Design the upright worm shaft that tilts the specimen stage. Heights are from the wheel's axis.

- Wheel: bronze, 80 teeth, module 1, 47 mm from your axis, cut for a one-start right-hand worm of 14 mm pitch diameter.
- Bearings: bore 6, width 5. The lower one sits fixed at −35 to −30. The upper, at 30 to 35, is slipped on from the top end.
- Shaft seal: O-ring 5 × 2 at 142. The bearing must not scratch its land.
- Above 136 the housing's bore is 5.5.
- Slip clutch: bore 5, from 148 to 171, set to 0.35 N m. The motor's shaft reaches down to 162.

The shaft goes in from above through an M20 × 1 thread, 18.9 mm inside. The stage turns at 10°/s, needs up to 8 N m, and must stay put with the motor off. It is vacuum below the seal and air above. Nothing magnetic. 80 a year.

Vacuum, a sliding seal and no magnetism point to 316 stainless. One turned piece, 195 mm long, avoids a joint inside the vacuum.

The thread is 16 mm outside, so it passes the 18.9 mm hole, and 28 mm long. Its lead angle is 4.1° (1/14), so it holds the stage whenever friction exceeds about 0.07. Chamfers of 2.5 mm at both ends go below the thread's root and leave no feather edge.

Shoulders of 8 mm take the thrust, 200 N at 8 N m on the wheel's 40 mm radius. The lower journal is 5.99 mm and slides into its fixed bearing; the upper is 6.005 mm, for a light press.

Above it the shaft drops to 5.5 mm, and from 134 to 5 mm. The 6 mm bearing therefore passes the seal's land without touching. At the clutch's limit the 5 mm part sees 14 MPa of shear. The shaft ends at 160, 2 mm short of the motor's.

The model, in CadQuery:

```python
"""Tilt worm."""

from math import pi, radians, tan
import cadquery as cq

BEARING_PRESS = 0.01  # one ring of each bearing is pressed against its shoulder, the other slides on
PUSH_FIT, PRESSED_JOURNAL_D = 0.01, 6 + BEARING_PRESS / 2  # off a journal that is pushed through its bearing by hand; one that its bearing is pressed on, k5
LUG_Z = 30
WORMS = {"tilt": (1, 80, 14, 8), "z": (1, 24, 14, 8), "rotation": (0.5, 60, 9, 5)}  # module, teeth, worm's pitch diameter, wheel's width
WORM_CHAMFER = 2.5
PRESSURE_ANGLE = 20
TILT_MOTOR_Z = 180
WORM_STEM_D = 5  # as thick as the motors' shafts and thinner than the worms' journals, so that the tilt worm's bearing passes the seal's land without touching it
TILT_STEM_Z = TILT_MOTOR_Z - 46
LEAD_IN = 0.5  # the chamfer that starts a close fit


def stepped(z0, *steps, edge):
    """A turned shape from z0 through steps of (diameter, up to z), with both ends chamfered by edge."""
    points, z = [], z0
    for d, to in steps:
        points, z = points + [(d / 2, z), (d / 2, to)], to
    (r0, _), (r1, _) = points[0], points[-1]
    points = [(r0 - edge, z0), (r0, z0 + edge), *points[1:-1], (r1, z - edge), (r1 - edge, z)]
    return (
        cq.Workplane("XZ")
        .polyline([(0, z0), *points, (0, z)])
        .close()
        .revolve(360, (0, 0, 0), (0, 1, 0))
    )


def blunt_worm_ends(worm):
    """Chamfers to under the root, so that the thread runs out without a feather edge."""
    return worm.edges(cq.selectors.RadiusNthSelector(-1)).chamfer(WORM_CHAMFER)


def worm_thread(worm, name, length, middle=0):
    """Cuts the groove, which faces +x at the middle."""
    module, _, d, _ = WORMS[name]
    lead, slope = pi * module, tan(radians(PRESSURE_ANGLE))
    flank = [(d / 2 + h * module, lead / 4 + h * module * slope) for h in (-1.2, 1.2)]
    groove = cq.Workplane("XZ").polyline(flank + [(r, -z) for r, z in flank[::-1]]).close()
    turn = groove.sweep(cq.Wire.makeHelix(lead, lead, d / 2), isFrenet=True)
    turns = int(length / 2 / lead) + 2
    for k in range(-turns, turns):
        worm = worm.cut(turn.translate((0, 0, middle + k * lead)), clean=False)
    return worm


threaded = True

worm = stepped(
    -LUG_Z - 5,
    (6 - PUSH_FIT, -LUG_Z),
    (8, -14),
    (16, 14),
    (8, LUG_Z),
    (PRESSED_JOURNAL_D, LUG_Z + 5),
    (5.5, TILT_STEM_Z),
    (WORM_STEM_D, TILT_MOTOR_Z - 20),
    edge=LEAD_IN,
)
worm = blunt_worm_ends(worm)
if threaded:
    worm = worm_thread(worm, "tilt", 28)

result = worm
```
